Customers with 2 inch threaded pipe need a flange that joins it to a water pump's inlet. Positions are from the gasket face.

- Pump flange: 165 mm rim, 20 mm thick, raised face 102 mm across, with a recess 61 mm wide and 3 mm deep. The gasket is 1.6 mm thick when clamped.
- Four M16 × 60 bolts on a 125 mm circle, with 3 mm washers on this part and 14.8 mm nuts behind the pump flange. Each pulls 12.5 kN.
- Pipe thread G2. The pipe's end may need 26 mm of room, part of it in the recess.
- A push-in shipping cap grips a plain mouth, 60 mm across and 2 mm deep, at the pipe end.
- Water at 10 bar and 70 °C; damp plant rooms.
- 5,000 a year.

The bolts pull outside the raised face, so bending sets the thickness. Across a diameter between the holes, two bolts act 44 mm out and the gasket's reaction 26 mm out: 25 kN × 18.3 mm = 457 N·m. A 16 mm plate has a section of (165 − 60) × 16²/6 = 4,480 mm³, so by itself it would see about 102 N/mm². The hub stiffens the plate but doesn't lower the peak, because the bolts stretch the pipe side. Plate and hub together have a second moment of 57,700 mm⁴, and the hub's end lies 15 mm from their neutral axis: 457,000 × 15/57,700 = 119 N/mm². Grey iron carries that, but with no room for harder tightening.

The bolts also limit the plate: 60 − 20 − 1.6 − 3 − 14.8 leaves 20.6 mm. At 16 mm each bolt still shows 4.6 mm past its nut.

An 80 mm hub raises the height to 24 mm. That gives 22 mm of thread behind the 2 mm mouth, and 22 + 1.6 + 3 = 26.6 mm for the pipe's end. The hub's wall is 10 mm at the thread.

The part is sand-cast, then turned, tapped and drilled with four 18 mm holes. Rim and hub edges are chamfered because people handle them.

The part in CadQuery (millimetres):

```python
"""Inlet counterflange."""

import cadquery as cq

EDGE_BREAK = 0.5
INLET = dict(bore=50, rim=165, circle=125, thick=20, recess=(61, 3), sheet=2, gap=1.6, plate=16, hub=80, high=24, thread=59.61, mouth=60, cap=65)
FLANGE_HOLE = 18
MOUTH_DEPTH = 2

port = INLET

rim, hub, plate, high = port["rim"] / 2, port["hub"] / 2, port["plate"], port["high"]

collar = (
    cq.Workplane("XY", origin=(0, 0, plate))
    .circle(hub)
    .extrude(high - plate)
    .faces(">Z")
    .edges()
    .chamfer(1)
)

flange = (
    cq.Workplane("XY")
    .circle(rim)
    .extrude(plate)
    .faces(">Z")
    .edges()
    .chamfer(1)
    .faces("<Z")
    .edges()
    .chamfer(EDGE_BREAK)
    .union(collar)
    .edges(cq.selectors.BoxSelector((-hub - 1, -hub - 1, plate - 1), (hub + 1, hub + 1, plate + 1), boundingbox=True))
    .fillet(0.8)
)

result = (
    flange.faces(">Z")
    .workplane(origin=(0, 0, high))
    .cboreHole(port["thread"], port["mouth"], MOUTH_DEPTH)
    .polarArray(port["circle"] / 2, 45, 360, 4)
    .hole(FLANGE_HOLE)
)
```
